A toy quadcopter holds its height with a barometer on its flight board. Gusts from the rotors and daylight both upset the reading, and the power button's slots in the canopy lie almost overhead. The sensor needs a shield that still lets air pressure through.

Datum: board centre on its top face, in mm.
- Barometer centred at (0, 9.2).
- Switch body 4.5 square, centred at (0, 3.2).
- Canopy skin about 9 above the board; the button's tongue dips 0.35 when pressed.
- It must stay put in flight and in falls, and leave the sensor's port open.
- 200,000 a year.

Black open-cell foam slows gusts and blocks light, yet passes the slow pressure changes that show height. A plain block is enough, so it is blanked from self-adhesive strip on a steel-rule die.

The switch limits its length: at 7 mm, centred on the sensor, it clears the switch's body by 0.25 mm. It is 8 mm wide, with 1 mm corner radii that a bent steel rule can form.

The block is 6 mm high. That leaves about 3 mm under the canopy, so the button's tongue never presses on it and loads the sensor. The adhesive lies in two stripes, one on each side of the port, which stays open to the foam.

The model, in CadQuery:

```python
"""Barometer foam. Open-cell pad that keeps rotor wash and light off the barometer; two stripes of adhesive leave the port free.

The origin is the centre of the pad's underside, which lies at (0, 9.2) from the board's centre, on its top face."""

import cadquery as cq

FOAM_W, FOAM_L, FOAM_T, FOAM_CORNER = 8.0, 7.0, 6.0, 1.0

result = (
    cq.Workplane("XY")
    .rect(FOAM_W, FOAM_L)
    .extrude(FOAM_T)
    .edges("|Z")
    .fillet(FOAM_CORNER)
)
```
